Between a nozzle manifold and the steel pad it is screwed to on a wafer dryer's bowl, something has to keep spray and warm nitrogen from leaking out; the bowl's pressure is barely above the room's, but the joint may reach 90 °C. Both faces are flat, 200 × 34.9 mm, and from their centre eight nozzles of 11 mm diameter pass through 12 mm holes in the pad every 20 mm from x = −70 to 70, while six M4 screws stand at x = −85, 0 and 85, 12.5 mm either side of the centre line. Tightened, the faces are to lie 1.25 mm apart; with 600 needed a year there is no money for press tools, and the material must suit clean-room work.

With low pressure and flat faces, a soft sheet gasket seals without a groove in either part. Silicone stands 90 °C, and as closed-cell sponge of a medium grade it is soft enough for six M4 screws: closed to 1.25 mm it presses back with less than 0.1 MPa, under 600 N over its 5980 mm². Solid silicone won't do. It keeps its volume, so in so thin and wide a sheet the same squeeze takes some 5 MPa even at 40 Shore A, or 30 kN, twice what the six screws give, and the rubber would bulge against the nozzles. But the sponge can't stop the screws: pulled tight, they would crush it far past 1.25 mm. So once the manifold touches the gasket all round, each screw is turned just over a third of a turn more, in small steps and crosswise, which at a pitch of 0.7 mm closes the joint by 0.25 mm. With so little pull on them the screws need a locking patch to stay there. A laser cuts it straight from the sheet, so 600 a year need no die. For the clean room the sponge must be a platinum-cured grade low in volatiles, as ordinary silicone gives off siloxanes when warm, and the silica dust that the laser leaves on the edges must be washed off.

- The sheet is 1.5 mm thick. Closing to 1.25 mm squeezes it by 0.25 / 1.5 = 17%.
- The outline is that of the two faces, 200 × 34.9 mm, so its edges show whether it lies true.
- The eight nozzle holes are 12 mm, like the pad's. That leaves 0.5 mm round each nozzle, and no rubber hangs into the opening.
- Between neighbouring nozzle holes 8 mm of rubber remains, and 11 mm from them to the long edges.
- The screw holes are 4.5 mm, so the screws hold the gasket in place while the manifold is fitted.
- The pattern is symmetrical, so it cannot be put in the wrong way round.

The model, in build123d:

```python
"""Manifold gasket."""

from build123d import *

MANIFOLD_L = 200
MANIFOLD_W = 34.9
GASKET_T = 1.5
NOZZLES = [(20 * i - 70, 0) for i in range(8)]
NOZZLE_HOLE = 12
MANIFOLD_SCREWS = [(x, y) for x in (-85, 0, 85) for y in (-12.5, 12.5)]
UP = (Align.CENTER, Align.CENTER, Align.MIN)


def holes(d, points, z0, z1):
    with Locations(*[(x, y, z0) for x, y in points]):
        Cylinder(d / 2, z1 - z0, align=UP, mode=Mode.SUBTRACT)


CLEARANCE = {3: 3.4, 4: 4.5, 5: 5.5, 6: 6.6, 8: 9}

with BuildPart() as p:
    Box(MANIFOLD_L, MANIFOLD_W, GASKET_T, align=UP)
    holes(NOZZLE_HOLE, NOZZLES, 0, GASKET_T)
    holes(CLEARANCE[4], MANIFOLD_SCREWS, 0, GASKET_T)

result = p.part
```
